- Carries two connector boxes at the rear of a robot base and closes their backs.
- Datum: base top, on the centreline; heights count from there.
- Base: two M8 threads 200 mm apart, 33 mm outward from the plate's face on the robot's side.
- Boxes: 280 mm wide, from 30 to 382 mm high. M5 pillars at x ±124, heights 46, 198, 238 and 366.
- Two M63 cable glands at (8, 170) and (10, 288).
- Circuit board: six M3 pillars at x -90, 0 and 90, heights 41 and 107.
- Earth: M6 at (-50, 20); earth bar on M6 at x -43 and 63, height 360.
- Opening in the base: 288 mm wide, 392 mm high.
- Push on the boxes: 200 N at 300 mm height. Carton dust.
- 300 a year.

One laser-cut sheet with a single bend does the whole job: a foot for the two M8 screws and an upright that backs both boxes. S235 also gives the glands and earth screws a conducting seat where the powder coat is masked.

At 6 mm the sheet takes the M3, M5 and M6 threads directly, without weld nuts. The 200 N push bends it near the foot to about 35 MPa.

The upright is 284 mm wide and 386 mm high. That covers the boxes' edges and leaves 2 mm at each side and 6 mm above in the opening. The foot reaches 48 mm out.

The 64 mm ports pass the M63 glands. The earth thread at 20 mm height lies above the bend, which ends at 12 mm. Its 5 mm core hole starts only 5.5 mm from there, less than the sheet's thickness, and bending would pull it oval if it were lasered with the rest. It is drilled after bending. The threads are cut in a jig.

CAD program (OpenSCAD, mm):

```openscad
// Box plate. z = 0 is the base's underside, 42 mm below the base top from which the brief counts; y = 0 is the axis on which the robot turns, and -Y points outward.

$fn = 96;
eps = 0.01;

CLEAR_M8 = 9;
BASE_T = 42;
PLATE_Y = -352;
PLATE_T = 6;
PLATE_W = 284;
PLATE_TOP = 428;
PLATE_FOOT = 48;
BOX_Y = PLATE_Y - PLATE_T;
BOX_W = 280;
DATA_BOX_H = 184;
DATA_BOX_Z = 164;
POWER_BOX_H = 160;
POWER_BOX_Z = 344;
BOX_INSET = 16;
PLATE_TAPS = pair(200);
PILLAR_POINTS = [
    for (box = [[DATA_BOX_H, DATA_BOX_Z], [POWER_BOX_H, POWER_BOX_Z]])
        each corners(BOX_W - 2 * BOX_INSET, box[0] - 2 * BOX_INSET, y = box[1])
];
PLATE_PORTS = [[8, 212], [10, 330]];
PORT_D = 64;
BOARD_Z = 116;
BOARD_POINTS = [for (x = [-90, 0, 90], y = [-33, 33]) [x, BOARD_Z + y]];
EARTH_BAR_TAPS = [for (p = pair(106)) p + [10, 402]];
EARTH_TAP = [[-50, 62]];

function corners(w, h, x = 0, y = 0) =
    [for (i = [-1, 1], j = [-1, 1]) [x + i * w / 2, y + j * h / 2]];

function pair(pitch) = [[-pitch / 2, 0], [pitch / 2, 0]];

function arc(centre, r, from, to, steps = 24) =
    [for (i = [0:steps])
        let (a = from + (to - from) * i / steps)
        centre + r * [cos(a), sin(a)]];

// Through holes in a sheet whose top face is at z = 0.
module drill(points, d) {
    for (p = points)
        translate([p[0], p[1], -PLATE_T - eps])
            cylinder(d = d, h = PLATE_T + 2 * eps);
}

// Section of a sheet bent square; the inside radius is one thickness.
module folded(t) {
    bend = [PLATE_Y - 2 * t, BASE_T + 2 * t];
    polygon(concat(
        [[PLATE_Y, PLATE_TOP]],
        arc(bend, 2 * t, 0, -90),
        [[PLATE_Y - PLATE_FOOT, BASE_T], [PLATE_Y - PLATE_FOOT, BASE_T + t]],
        arc(bend, t, -90, 0),
        [[PLATE_Y - t, PLATE_TOP]]
    ));
}

module plate() {
    difference() {
        translate([-PLATE_W / 2, 0, 0])
            rotate([90, 0, 90])
                linear_extrude(PLATE_W)
                    folded(PLATE_T);

        // Upright face: points are (x, z)
        translate([0, BOX_Y, 0])
            rotate([90, 0, 0]) {
                drill(PLATE_PORTS, PORT_D);
                drill(PILLAR_POINTS, 5);
                drill(BOARD_POINTS, 3);
                drill(EARTH_TAP, 6);
                drill(EARTH_BAR_TAPS, 6);
            }

        // Foot
        translate([0, PLATE_Y - 33, BASE_T + PLATE_T])
            drill(PLATE_TAPS, CLEAR_M8);
    }
}

plate();
```
